- Job: carries one powered rail wheel of a container crane and takes the gearmotor's torque to it.
- Datum: the wheel's mid-plane, with the gearmotor on the plus side.
- Wheel: bore 120 mm, from −75 to +75 mm. It goes on from the plus side and must not turn or creep.
- Two roller bearings: bore 100 mm, 55 mm wide, from 115 to 170 mm on either side. Each needs a stop toward the wheel.
- Shaft seal on the plus side: lip for 80 mm, from 182 to 192 mm.
- Gearmotor's hollow shaft: bore 70 mm, from 280 to 580 mm, with a way for a 20 × 12 mm key. It must be kept from sliding off.
- The gearmotor, 335 kg, hangs on this end. Its torque arm is bolted to the frame 290 mm beside the axle, and lies from 280 to 310 mm.
- Load: 266 kN at the wheel; 3,860 N·m, with peaks of 1.5 times that; 43 rpm.
- Outdoors, −15 to 45 °C.
- 480 a year.

Bending and torque peak at different places, so the axle steps down from the wheel toward the gearmotor. It is turned from quenched and tempered 42CrMo4 bar.

Each bearing takes 133 kN. At the edge of the wheel seat that gives 133 kN × 67.5 mm = 9.0 kN·m, or 59 MPa in the 116 mm land. The peak torque of 5,790 N·m puts 86 MPa of shear into the plain 70 mm end, and about 120 MPa where the keyway begins, taken as 62.5 mm round.

The gearmotor bends the axle too. At peak torque its arm adds 5,790 N·m / 0.29 m = 20 kN at 295 mm, and its weight is 3.3 kN at about 430 mm. When both push down, the bending at the edge of the wheel seat rises to 12.0 kN·m, or about 78 MPa. Where the 80 mm land begins, at 172 mm, they give 20 kN × 123 mm + 3.3 kN × 258 mm = 3.3 kN·m, or 66 MPa, together with 58 MPa of shear from the torque.

The wheel seat is 120.09 mm for a press fit. A 128 mm collar stops the wheel on the minus side and also stops that bearing. The 116 mm land on the other side lets the wheel pass and stops the second bearing. Both journals are ground to 100.03 mm.

Beyond the 80 mm seal land, a shoulder at 280 mm meets the hollow shaft, and a circlip groove at 580 mm holds it. The keyway is 200 mm long and 7.5 mm deep. Ends and shoulders have 1 mm lead-ins for pressing.

The inner corners at the foot of the shoulders have radii. A turning axle cracks from sharp corners, and the journals can't be ground into them. The radius is 6 mm at 172 mm, and ends 4 mm before the seal. It is 1.5 mm at both bearings' stops, which the 2.1 mm corners of the bearings' rings clear. It is 0.8 mm at both ends of the wheel seat, which the 1 mm lead-in of the wheel's bore clears, and at 280 mm. There the hollow shaft's mouth needs a 1 mm chamfer to clear it, which is asked of the gearmotor's designer.

The part in FreeCAD (millimetres):

```python
"""Driven axle."""

import math

import FreeCAD as App
import Part
from FreeCAD import Vector

WHEEL_W = 150
WHEEL_BORE = 120
WHEEL_PRESS = 0.09
BEARING_BORE = 100
BEARING_W = 55
BEARING_Z = 115
BEARING_END, BEARING_PRESS = BEARING_Z + BEARING_W, 0.03  # journals are m6
JOURNAL_D = BEARING_BORE + BEARING_PRESS
SEAL_BORE = 80
DRIVE_D, DRIVE_Z, DRIVE_L = 70, 280, 300  # the gearmotor's hollow shaft
DRIVE_MID = DRIVE_Z + DRIVE_L / 2
KEY_W = 20
KEY_H = 12
KEY_L = 200
KEY_DEPTH = 7.5
AXLE_CLIP = (67, 6.6, 2.5, 8.1)  # DIN 471: groove, width, thickness, lugs
STOP_FILLET, SEAT_FILLET, SEAL_FILLET = 1.5, 0.8, 6  # at the bearings' stops; at the wheel seat and the hollow shaft; before the seal


def outline(points):
    """A face in the XZ plane through corners (x, z) or, for a rounded square corner, (x, z, radius); the first is sharp."""
    corners = [Vector(p[0], 0, p[1]) for p in points]
    edges = []
    end = corners[0]
    for i in range(1, len(points)):
        corner = corners[i]
        if len(points[i]) == 3:
            radius = points[i][2]
            back = (corners[i - 1] - corner).normalize() * radius
            ahead = (corners[(i + 1) % len(corners)] - corner).normalize() * radius
            middle = corner + (back + ahead) * (1 - math.sqrt(0.5))
            edges.append(Part.makeLine(end, corner + back))
            edges.append(Part.Arc(corner + back, middle, corner + ahead).toShape())
            end = corner + ahead
        else:
            edges.append(Part.makeLine(end, corner))
            end = corner
    edges.append(Part.makeLine(end, corners[0]))
    return Part.Face(Part.Wire(edges))


def turned(points):
    """A body about Z from its half section, as (radius, z)."""
    return outline(points).revolve(Vector(0, 0, 0), Vector(0, 0, 1), 360)


def shaft_line(start, *lands):
    """The half section of a shaft from lands (diameter, end); each end and shoulder has a 1 mm lead-in."""
    line = []
    for before, (diameter, end), after in zip([0, *(d for d, _ in lands)], lands, [*(d for d, _ in lands[1:]), 0]):
        r = diameter / 2
        line += [(r - 1, start), (r, start + 1)] if before < diameter else [(r, start)]
        line += [(r, end - 1), (r - 1, end)] if after < diameter else [(r, end)]
        start = end
    return [(0, line[0][1]), *line, (0, start)]


def axle_line(driven):
    """Journal, collar, wheel seat, shoulder, journal; a driven axle goes on through the seal into the gearmotor."""
    middle = [(JOURNAL_D, -BEARING_Z), (WHEEL_BORE + 8, -WHEEL_W / 2), (WHEEL_BORE + WHEEL_PRESS, WHEEL_W / 2), (WHEEL_BORE - 4, BEARING_Z), (JOURNAL_D, BEARING_END + 2)]
    fillets = {  # at the foot of each shoulder
        (JOURNAL_D / 2, -BEARING_Z): STOP_FILLET,
        ((WHEEL_BORE + WHEEL_PRESS) / 2, -WHEEL_W / 2): SEAT_FILLET,
        ((WHEEL_BORE - 4) / 2, WHEEL_W / 2): SEAT_FILLET,
        (JOURNAL_D / 2, BEARING_Z): STOP_FILLET,
        (SEAL_BORE / 2, BEARING_END + 2): SEAL_FILLET,
        (DRIVE_D / 2, DRIVE_Z): SEAT_FILLET,
    }
    line = shaft_line(-BEARING_END - 2, *middle, *([(SEAL_BORE, DRIVE_Z), (DRIVE_D, DRIVE_Z + DRIVE_L + 12)] if driven else []))
    return [(*point, fillets[point]) if point in fillets else point for point in line]


def clip_groove(clip, z):
    """A circlip's groove from z on: its diameter, start and end."""
    return clip[0], z, z + clip[2] + 0.15


def groove(diameter, start, end):
    """The ring to cut away for a groove."""
    return turned([(diameter / 2, start), (diameter, start), (diameter, end), (diameter / 2, end)])


def keyway():
    """The round-ended key's space, from the keyway's floor outwards along Y."""
    r = KEY_W / 2
    y = DRIVE_D / 2 - KEY_DEPTH
    low, high = DRIVE_MID - KEY_L / 2 + r, DRIVE_MID + KEY_L / 2 - r
    slot = Part.Wire([
        Part.makeLine(Vector(-r, y, low), Vector(-r, y, high)),
        Part.Arc(Vector(-r, y, high), Vector(0, y, high + r), Vector(r, y, high)).toShape(),
        Part.makeLine(Vector(r, y, high), Vector(r, y, low)),
        Part.Arc(Vector(r, y, low), Vector(0, y, low - r), Vector(-r, y, low)).toShape(),
    ])
    return Part.Face(slot).extrude(Vector(0, KEY_H, 0))


axle = turned(axle_line(True))
axle = axle.cut(groove(*clip_groove(AXLE_CLIP, DRIVE_Z + DRIVE_L)))
axle = axle.cut(keyway())

result = axle
Part.show(result)
```
